A connector flange needs a seal against a flat cabinet panel, to IP67. All positions are from the flange's centre.

- The flange has a pocket 52.2 mm square and 1.6 mm deep, with 3.5 mm corner radii. Its rim bottoms on the panel.
- A 34 mm round collar passes through the middle, into a 35 mm panel cut-out.
- Four M6 screws pass through on a 38 mm square. The panel's holes for them are blind and tapped, or else the screws are sealed ones.
- The pocket presses on a ring from 34 to 40 mm diameter and on an 11.5 mm circle round each screw. Elsewhere it is 1.2 mm deeper.
- The seal must stay on the flange while a fitter offers it up to the panel.
- 50,000 are needed a year.

Because the rim bottoms on the panel, the pocket's depth sets the squeeze and not the fitter's torque. Silicone sheet 2 mm thick is pressed to 1.6 mm on the lands, or 20%. The rubber that is displaced can bulge into the deeper areas between them.

The outline is 52 mm square with 3.5 mm corners, leaving 0.1 mm a side in the pocket. The central hole is 33.2 mm, so it stretches 0.8 mm over the collar and holds itself there without glue. The screw holes are 8 mm, clear of the M6 threads. The gasket can't stop water that runs down inside them along a screw, so IP67 also rests on the blind holes or the sealed screws. The edges of the 8 mm holes stay 3 mm from the outside, wide enough to cut and handle without tearing.

Every edge is square and the thickness is constant, so one stroke of a steel-rule die makes the part from sheet.

The part in FreeCAD (millimetres):

```python
"""Gasket."""

import FreeCAD as App
import Part
from FreeCAD import Vector

HOLE_PITCH = 38
GASKET = 52
GASKET_T = 2
GASKET_R = 3.5
GASKET_BORE = 33.2
GASKET_HOLE = 8

gasket = Part.makeBox(GASKET, GASKET, GASKET_T, Vector(-GASKET / 2, -GASKET / 2, 0))
corners = [e for e in gasket.Edges if e.BoundBox.ZLength > GASKET_T / 2]
gasket = gasket.makeFillet(GASKET_R, corners)

holes = [Part.makeCylinder(GASKET_BORE / 2, GASKET_T + 2, Vector(0, 0, -1))]  # stretched on the collar
for x in (-HOLE_PITCH / 2, HOLE_PITCH / 2):
    for y in (-HOLE_PITCH / 2, HOLE_PITCH / 2):
        holes.append(Part.makeCylinder(GASKET_HOLE / 2, GASKET_T + 2, Vector(x, y, -1)))
gasket = gasket.cut(holes)

result = gasket
Part.show(result)
```
